Thin sheet-metal panels of up to 3.5 kg are lifted by a vacuum gripper. This is the suction cup for one of its positions.

Fixing: a nipple on the gripper's flat face, with a shank 10.9 mm in diameter and 19 mm long, ending in a square-backed head 13.5 mm in diameter and 2 mm thick. Air is drawn through it at 80 kPa.

What the cup must do:
- lift straight with a safety factor of 2
- take up 12 mm of height difference and return by itself
- keep drawing air when a light sheet is sucked up against its inside
- let go of the sheet before it slips off the nipple
- keep the nipple's head off the paint
- fit a clear spot 60 mm across, and 50 mm between gripper and sheet.

Operators push it on by hand. 20,000 a year.

Thin sheet makes the air path the main problem. The neck is 18.5 mm across and the waist 30 mm inside, so vacuum can draw the neck right down onto a light sheet. Eight bumps, 4.5 mm across and 3.5 mm high, hang round the opening in the roof and stop it. With their rounded tips, the gaps between them add up to 87 mm², against 71 mm² for the 9.5 mm bore.

The shank stretches that bore by 15 %. A recess 13.5 mm across and 2 mm deep takes the head, which hooks behind a ledge 2 mm wide. I expect the neck to outlast the lip; a pull test must show it.

Lifting 3.5 kg with its factor takes 69 N, which needs a 46 mm lip at 0.72 sealed. At 51 mm it holds 85 N.

One fold with 2 mm walls gives an expected 16 mm of stroke in a cup 41 mm high. Soft TPE, injection moulded, is gentle on paint and stretches over the head.

The model, in FreeCAD:

```python
"""Cup 51."""

import math
import FreeCAD as App
import Part
from FreeCAD import Vector


class Cup:
    """Sizes of one cup: diameters, and heights above the lip plane."""

    lip = 51
    fold = 50
    fold_z = 14
    neck = 18.5
    shoulder_z = 25  # where the blend from the upper cone ends and the neck begins
    height = 41
    edge = 0.8  # radius round the top of the neck
    bore = 9.5
    neck_length = 21  # from the top down to the roof of the bellows
    roof = 18.5  # flat round the bore
    waist = 30  # inside
    waist_z = 6.5
    wall = 2  # returning wall
    cone_wall = 2.3  # upper cone at the fold
    bend = 0.7  # inside radius of fold and waist, and half that of the shoulder
    rim = 1.8  # height of the lip's edge
    land = 0.8  # flat on which the lip stands


class Recess:
    """A counterbore from the roof. Its floor is the ledge that the head of the nipple bears on."""

    diameter = 13.5
    depth = 2


LEAD_IN = 0.3  # chamfer at the mouth of a push-on bore
BUMPS, BUMP, BUMP_HEIGHT, BUMP_EDGE = 8, 4.5, 3.5, 2  # round stops under the roof, which keep the air way open when vacuum draws the neck down through the waist
BUMP_LAND = 0.3  # between the bumps and the opening in the roof: so close that its rim can't tip onto the work


def tangent(a, b):
    """Ends of the straight wall between two bends (r, z, radius); the radius is negative where the outline turns right."""
    slope = math.atan2(b[1] - a[1], b[0] - a[0]) - math.asin((b[2] - a[2]) / math.dist(a[:2], b[:2]))
    return [Vector(r + radius * math.sin(slope), z - radius * math.cos(slope), 0) for r, z, radius in (a, b)]


def half_section(*bends):
    """A half section in the XZ plane: straight walls that run round bends (r, z, radius); radius 0 is a corner."""
    walls = [tangent(a, b) for a, b in zip(bends, bends[1:] + bends[:1])]
    edges = []
    for (r, z, radius), before, wall in zip(bends, walls[-1:] + walls, walls):
        if radius:
            centre = Vector(r, z, 0)
            outward = (before[1] - centre) + (wall[0] - centre)
            outward.normalize()
            edges.append(Part.Arc(before[1], centre + outward * abs(radius), wall[0]).toShape())
        edges.append(Part.LineSegment(*wall).toShape())
    section = Part.Face(Part.Wire(edges))
    section.rotate(Vector(0, 0, 0), Vector(1, 0, 0), 90)
    return section


def outer_bends(cup):
    """Waist, fold and shoulder as the outside has them."""
    outer = cup.bend + cup.wall
    waist = (cup.waist / 2 + outer, cup.waist_z, -cup.bend)
    fold = (cup.fold / 2 - outer, cup.fold_z, outer)
    shoulder = (cup.neck / 2 + 2 * cup.bend, cup.shoulder_z, -2 * cup.bend)
    return waist, fold, shoulder


def outside_section(cup):
    """Lip, waist, fold, upper cone and neck, solid to the axis."""
    top_edge = (cup.neck / 2 - cup.edge, cup.height - cup.edge, cup.edge)
    return half_section((0, 0, 0), (cup.lip / 2, 0, 0), (cup.lip / 2, cup.rim, 0), *outer_bends(cup), top_edge, (0, cup.height, 0))


def room_section(cup):
    """The room inside the bellows, from the lip up to the roof."""
    waist, fold, shoulder = outer_bends(cup)
    returning, cone = [(end - start).normalize() for start, end in (tangent(waist, fold), tangent(fold, shoulder))]
    crease = Vector(fold[0], fold[1], 0) - returning * ((cup.cone_wall - cup.wall) / returning.cross(cone).z)
    roof_z = cup.height - cup.neck_length
    return half_section((0, 0, 0), (cup.lip / 2 - cup.land, 0, 0), (*waist[:2], -cup.bend - cup.wall),
                        (crease.x, crease.y, cup.bend), (cup.roof / 2, roof_z, 0), (0, roof_z, 0))


def bellows(cup, supports):
    """The hollow body of a cup; supports are the bumps that stand into its room."""
    room = room_section(cup).revolve(Vector(0, 0, 0), Vector(0, 0, 1), 360)
    body = outside_section(cup).revolve(Vector(0, 0, 0), Vector(0, 0, 1), 360)
    return body.cut(room.cut(supports))


def bumps(cup, opening):
    """A ring of round studs that hang round the opening in the roof."""
    roof_z = cup.height - cup.neck_length
    bump = Part.makeCylinder(BUMP / 2, 2 * BUMP_HEIGHT, Vector(0, 0, roof_z - BUMP_HEIGHT))
    bump = bump.makeFillet(BUMP_EDGE, [min(bump.Edges, key=lambda e: e.CenterOfMass.z)])
    bump.translate(Vector(opening / 2 + BUMP_LAND + BUMP / 2, 0, 0))
    return Part.makeCompound([bump.rotated(Vector(0, 0, 0), Vector(0, 0, 1), (i + 0.5) * 360 / BUMPS)
                              for i in range(BUMPS)])


def counterbore(cup, recess):
    """The room that a recess takes out of the roof."""
    return Part.makeCylinder(recess.diameter / 2, recess.depth, Vector(0, 0, cup.height - cup.neck_length))


def mouth(cup):
    """Diameter of the lead-in at the top of a push-on bore."""
    return cup.bore + 2 * min(LEAD_IN, cup.bore / 10)


cup = Cup()
recess = Recess()
supports = bumps(cup, recess.diameter)

body = bellows(cup, supports)
body = body.cut(counterbore(cup, recess))
body = body.cut(Part.makeCylinder(cup.bore / 2, cup.height))
lead_in = (mouth(cup) - cup.bore) / 2
body = body.cut(Part.makeCone(cup.bore / 2, mouth(cup) / 2, lead_in, Vector(0, 0, cup.height - lead_in)))

result = body.removeSplitter()
Part.show(result)
```
